The removable rear panel of a laboratory machine has an opening that must be covered from outside by a part which also carries the air regulator. With x from the panel's middle and z from the bench, the opening spans x = ±126 and z = 318 to 608 in a 4 mm aluminium panel that reaches from z = 304 to 622, and a spigot 32 mm in diameter at x = −169, z = 350 must stay free for an extractor cuff pushed over it. The regulator weighs 0.33 kg and hangs 30 mm out on a bracket with two M4 screws at x = ±17, z = 458 and its lower edge at z = 443; 30 covers are needed a year.

What is wanted is a lid with enough metal for two M4 threads. I mill a shallow dish from 6061-T6 plate: 276 × 317.5 mm, 8 mm high, with a 3 mm face. Milling gives closed corners and a 4 mm round along the outer edge in one piece, while a pressed dish would need a tool that 30 a year do not repay.

A rim about 6 mm wide stands on the panel outside the opening, and there the dish is welded on. At the side it ends 15 mm short of the spigot's edge, which leaves room for the wall of the cuff.

The threads go straight through the face. The regulator's weight tips the bracket with 3.3 N × 30 mm = 100 N mm. About the bracket's lower edge, 15 mm below the screws, that pulls with only 7 N on both together, so 3 mm of thread is enough. The dish is powder coated together with the panel.

The part in OpenSCAD (millimetres):

```openscad
// Raised centre.

$fn = 96;

WALL = 3;
DECK_Z = 303;
HOOD_Y0 = 64;
PANEL_Z0 = DECK_Z + 1;
PANEL_Z1 = 622;
RAISED_W = 276;
RAISED_T = 8;
RAISED_R = 4;
CORNER_R = 5;
REG_SHELF_Z = 469;
REG_HOLES = [for (s = [-1, 1]) [s * 17, REG_SHELF_Z - 11]];
eps = 0.01;

module oblong(u0, u1, v0, v1, radius) {
    translate([u0 + radius, v0 + radius])
        offset(r = radius)
            square([u1 - u0 - 2 * radius, v1 - v0 - 2 * radius]);
}

// Extrudes an outline drawn in x and z.
module along_y(y0, y1) {
    translate([0, y1, 0])
        rotate([90, 0, 0])
            linear_extrude(y1 - y0)
                children();
}

// One corner of the dish, standing on its rim, with the outer edge rounded; panel() below draws the dish, not the panel that it is welded to.
module corner() {
    rotate_extrude()
        polygon(concat(
            [[0, 0], [CORNER_R, 0]],
            [for (i = [0 : 24])
                let (a = i * 90 / 24)
                [CORNER_R - RAISED_R + RAISED_R * cos(a),
                 RAISED_T - RAISED_R + RAISED_R * sin(a)]],
            [[0, RAISED_T]]
        ));
}

module panel() {
    translate([0, HOOD_Y0, 0])
        rotate([90, 0, 0])
            hull()
                for (x = [CORNER_R - RAISED_W / 2, RAISED_W / 2 - CORNER_R],
                     z = [PANEL_Z0 + CORNER_R, PANEL_Z1 - 0.5 - CORNER_R])
                    translate([x, z, 0])
                        corner();
}

difference() {
    panel();

    along_y(HOOD_Y0 - RAISED_T + WALL, HOOD_Y0 + eps)
        oblong(6 - RAISED_W / 2, RAISED_W / 2 - 6, PANEL_Z0 + 6, PANEL_Z1 - 6, 8);

    along_y(HOOD_Y0 - RAISED_T - eps, HOOD_Y0 - RAISED_T + WALL + eps)
        for (at = REG_HOLES)
            translate(at)
                circle(d = 4);
}
```
